A cabinet's left base door is held shut by a drop bolt, and this part catches the bolt at the bottom. It belongs to the welded stand, on the front face of a steel cross rail that lies between 90 and 150 mm above the floor.

Take that face as the datum. The door's inner skin is 24 mm in front of it, and the bolt's axis 13 mm in front. The bolt is 8 mm thick. Its tip is 127 mm above the floor when down and 147 mm when lifted, and its case ends at 143 mm.

The door may hang 3 mm to either side of its place, and 0.8 mm forward or back. Somebody may tug at it with 300 N. The stand is coated after welding. We build 120 machines a year, with one keeper each.

A flat tab is enough: 10 mm S235 plate, laser-cut and welded edge-on to the rail. It is 40 mm wide and stands out 23 mm, which leaves 1 mm to the door's skin. With its underside 130 mm above the floor, the lowered bolt passes right through, and the lifted tip clears the top by 7 mm.

The bolt drops into a slot, not a round hole, because the door's error is mostly sideways. At 16 x 10 mm it gives the bolt 4 mm each way along the rail and 1 mm forward or back, so the door still shuts without much rattle.

The weakest place is the 5 mm strip in front of the slot. Taken as a simple beam over 16 mm, 300 N gives 1.2 N m on a 5 x 10 mm section, or 29 MPa. The front corners are rounded to 5 mm.

CAD program (build123d, mm):

```python
"""Bolt keeper. Stands out from the lower front rail; the left door's bolt drops into its slot."""

from build123d import *

SHEET = 1.5
HEAVY = 2
PLATE = 10
RIVET_HEAD = 1.5
DEPTH = 920
DOOR_RECESS = 56
JAMB_Y = DOOR_RECESS - DEPTH / 2
DOOR_DEPTH = 20
DOOR_Y = JAMB_Y - 2 - DOOR_DEPTH
BOLT_AXIS = 11
STAND_FRONT = JAMB_Y + HEAVY + RIVET_HEAD

reach = STAND_FRONT - DOOR_Y - SHEET
with BuildPart() as keeper:
    with BuildSketch() as plan:
        Rectangle(40, reach - 1, align=(Align.CENTER, Align.MAX))
        fillet(plan.vertices().group_by(Axis.Y)[0], 5)
        with Locations((0, BOLT_AXIS - reach)):
            SlotOverall(16, 10, mode=Mode.SUBTRACT)
    extrude(amount=PLATE)

result = keeper.part
```
